When a breaker pole interrupts a fault, hot gas has to leave its arc chamber toward the supply end, away from the operator, while the stack of arc-splitting plates stays where it is. This screen closes the chamber's end behind the stack: it stands on the flat front face of a copper bar, under a roof 40.2 mm ahead of that face, in a chamber 39.2 mm wide at the bar and 40 mm at the roof. Between the stack and the end wall there is 1.8 mm; the outlet in that wall is 32.5 mm wide over most of its height. It must insulate at 690 V, face the arc's gas, and drop in by hand from the front; 180,000 a year.

The plate has to pass gas, hold back the splitter stack and not conduct, all within 1.8 mm. I die cut it from 1.5 mm vulcanised fibre, which does not melt in the hot gas. The end wall backs it, so the thin sheet does not have to carry the stack's push alone.

It measures 38.8 × 40.04 mm, which leaves 0.2 mm a side at the bar and 0.2 mm under the roof. It drops in freely and needs no fixing, because the chamber holds it on every side.

Five upright slots, 3.6 mm wide and 32 mm long, open 5 × 112 = 562 mm², a little over a third of the plate. They span 30.8 mm, so all of them lie within the width of the 32.5 mm outlet. At 6.8 mm pitch, 3.2 mm of fibre is left between slots, enough for a steel-rule die to cut without tearing. The slots have round ends and the corners a 1 mm radius.

The part in CadQuery (millimetres):

```python
"""Vent plate."""

import cadquery as cq

PLAY = 0.2
ROOF = 59
BAR_T = 4.76
PAD = 14
FIBRE_T = 1.5

slots = (
    cq.Workplane("XY", origin=(0, 20.5, 0))
    .rarray(6.8, 1, 5, 1)
    .slot2D(32, 3.6, 90)
    .extrude(FIBRE_T)
)

vent = (
    cq.Workplane("XY")
    .box(2 * 19.4, ROOF - PAD - BAR_T - PLAY, FIBRE_T, centered=(True, False, False))
    .edges("|Z")
    .fillet(1)
    .cut(slots)
)

result = vent
```
